In a disinfection tower this part stands behind a tubular 254 nm lamp and sends its light out through the open side of a half-round housing. Datum: the lamp's axis, with x pointing away from the opening, in mm.
- Lamp: 19 across, running the whole length.
- The housing grips the long edges in grooves 1 mm wide, at x −1.5, y ±42.4. Two ribs support the back at x 22, y ±16.
- Plates close the housing's ends, 1,548 apart. The part goes in endways.
- The light should leave as a broad forward beam.
- It must stay bright under ultraviolet light and warmth, and be replaceable.
- 1,200 a year.

Few metals reflect 254 nm well; clean, pure aluminium does. So this is 1050 sheet, polished.

A round trough focuses at half its radius. An arc of 48 mm radius with its apex 24 mm behind the lamp therefore puts the lamp at the focus, and its edges fall in the grooves at an arc of 124 degrees. Light from the middle leaves nearly parallel; light from the edges crosses it at about 32 degrees, which gives the broad beam. The lamp's surface stays 14.5 mm away.

The sheet is 0.5 mm thick, which leaves 0.25 mm on each face in the grooves, enough to slide 1.5 m endways. The ribs keep so thin a sheet in shape. It is cut flat and rolled along its length, and at 1,547.6 mm it is 0.4 mm shorter than the housing, so it can run some 11 K warmer than the housing before the end plates squeeze it.

CAD program (CadQuery, mm):

```python
"""Mirror."""

import math
import cadquery as cq

SHELL_L = 1548
MIRROR_R = 48
MIRROR_T = 0.5
MIRROR_ARC = 124
MIRROR_L = SHELL_L - 0.4


def arc_point(r, angle):
    """The point at angle on the arc of radius r."""
    a = math.radians(angle)
    return (-MIRROR_R / 2 + r * math.cos(a), r * math.sin(a))


inner = MIRROR_R
outer = MIRROR_R + MIRROR_T
half = MIRROR_ARC / 2

result = (
    cq.Workplane("XY")
    .moveTo(*arc_point(inner, -half))
    .threePointArc(arc_point(inner, 0), arc_point(inner, half))
    .lineTo(*arc_point(outer, half))
    .threePointArc(arc_point(outer, 0), arc_point(outer, -half))
    .close()
    .extrude(MIRROR_L)
)
```
